Design the middle body section of a servo motor. It holds the laminated stator, takes its torque and leads its heat to the air. Length 70 between joints; z from the front joint, x and y from the shaft.
- Steel stack: 116.1 across when cold, z = 2.5 to 67.5. At 110° from x it has a tab 5.02 wide that reaches 60 from the axis.
- Neighbours' spigots: 115 x 2 in front, 116 x 2 behind.
- Eight M5 screws run through at (±32.3, 54.2), repeated every 90°.
- Two 1.3 mm leads pass outside the stack at (19.5, 56).
- A 3 x 8 dowel stands half out of each end at (-35.3, -59.3).
- At each 45° corner a 9 mm round way, 65 from the axis, stays free for a tool.
- Peak torque 26 Nm; the stack runs above 100 °C.
- Outside within 130 mm square, 12,000 a year.

Screws, leads and corner ways all run straight from end to end, so the section can be extruded with eight 6 mm ports and a lead groove already in it. 6063-T6 extrudes well and conducts heat. Each piece is sawn off, faced, bored and broached.

The stack's seat is bored to 116, so the hot housing shrinks on with 0.1 mm. The corner channels leave only 2 mm of wall there, which rules out a tighter fit. Aluminium outgrows the steel by about 0.0013 mm per kelvin, so the grip is gone near 95 °C. Three things then hold the stack: epoxy in the joint, a broached keyway 5 mm wide for the tab, and a shoulder where the bore steps down to 115 at z = 2.5. At 26 Nm the tab alone would see 448 N, about 3.4 MPa on its flank.

The 115 bore also centres the front neighbour. Both dowels are pressed in here, in reamed holes.

The model, in CadQuery:

```python
"""Stator housing."""

import math
import cadquery as cq

AXIS_HEIGHT = 63
FRONT_LENGTH = 56
RING_LENGTH = 22
HOUSING_LENGTH = 70
RING_AT = FRONT_LENGTH
HOUSING_AT = RING_AT + RING_LENGTH
STACK_MIDDLE = HOUSING_AT + HOUSING_LENGTH / 2
CHANNEL = 39.5
CHANNEL_R = 10
LOBE_R = 4
LONG_SCREW = (32.3, 54.2)
DOWEL_D = 3
DOWEL_REAMED = 4.3
DOWEL_DRILL = 2.9
DOWEL_DRILLED = 5.2
HOUSING_DOWEL = (-35.3, -59.3)
STACK_D = 116
STACK_LENGTH = 65
STACK_AT = STACK_MIDDLE - STACK_LENGTH / 2
HOUSING_PORT_D = 6
LEAD_WAY = (19.5, 56)
LEAD_WAY_D = 5.5
SHOULDER_D = 115
STACK_TAB_TURN = 110
STACK_TAB_WIDE = 5
STACK_TAB_HIGH = 2
STACK_KEYWAY_TO = STACK_D / 2 + STACK_TAB_HIGH + 0.3
BORE_CHAMFER = 0.3


def turned(point, degrees):
    """A point of the cross-section, turned about the shaft."""
    c, s = math.cos(math.radians(degrees)), math.sin(math.radians(degrees))
    return (point[0] * c - point[1] * s, point[0] * s + point[1] * c)


def in_each_lobe(point):
    return [turned((side * point[0], point[1]), 90 * k) for k in range(4) for side in (1, -1)]


def lean(length, degrees):
    return length * math.tan(math.radians(degrees))


TIE_HOLES = in_each_lobe(LONG_SCREW)


def lathe(*points):
    """Half a section, as (radius, z), revolved about z."""
    return cq.Workplane("XZ").polyline(points).close().revolve(360, (0, 0), (0, 1))


def blind_hole(diameter, deep, drill, drilled):
    """A tapped or reamed hole over its deeper drilling, from z = 0 downward."""
    return lathe((0, 0), (diameter / 2, 0), (diameter / 2, -deep), (drill / 2, -deep), (drill / 2, -drilled), (0, -drilled - lean(drill / 2, 20)))


def dowel_hole(diameter=DOWEL_D):
    return blind_hole(diameter, DOWEL_REAMED, DOWEL_DRILL, DOWEL_DRILLED)


def body(length, half=AXIS_HEIGHT, channel=CHANNEL):
    """The square with a channel at each corner."""
    corners = [turned(p, 90 * k) for k in range(4) for p in ((half, channel), (channel, channel), (channel, half))]
    inner = channel + 1
    return (
        cq.Workplane("XY")
        .polyline(corners)
        .close()
        .extrude(length)
        .edges("|Z")
        .edges(cq.selectors.BoxSelector((-inner, -inner, -1), (inner, inner, length + 1)))
        .fillet(CHANNEL_R)
        .edges("|Z and (>X or <X or >Y or <Y)")
        .fillet(LOBE_R)
    )


# the extruded profile has eight screw ports and a groove for the brake's leads
ports = cq.Workplane("XY").pushPoints(TIE_HOLES).circle(HOUSING_PORT_D / 2).extrude(HOUSING_LENGTH)
lead_way = cq.Workplane("XY").center(*LEAD_WAY).circle(LEAD_WAY_D / 2).extrude(HOUSING_LENGTH)

# the stack's seat, its shoulder, and the broached keyway for its tab
seat_at = STACK_AT - HOUSING_AT
bore = lathe(
    (0, 0),
    (SHOULDER_D / 2 + BORE_CHAMFER, 0),
    (SHOULDER_D / 2, BORE_CHAMFER),
    (SHOULDER_D / 2, seat_at),
    (STACK_D / 2, seat_at),
    (STACK_D / 2, HOUSING_LENGTH - BORE_CHAMFER),
    (STACK_D / 2 + BORE_CHAMFER, HOUSING_LENGTH),
    (0, HOUSING_LENGTH),
)
keyway = (
    cq.Workplane("XY")
    .box(STACK_KEYWAY_TO, STACK_TAB_WIDE, HOUSING_LENGTH, centered=(False, True, False))
    .rotate((0, 0, 0), (0, 0, 1), STACK_TAB_TURN)
)

housing = (
    body(HOUSING_LENGTH)
    .cut(ports)
    .cut(bore)
    .cut(lead_way)
    .cut(keyway)
    .cut(dowel_hole().rotate((0, 0, 0), (1, 0, 0), 180).translate((*HOUSING_DOWEL, 0)))
    .cut(dowel_hole().translate((*HOUSING_DOWEL, HOUSING_LENGTH)))
)

result = housing
```
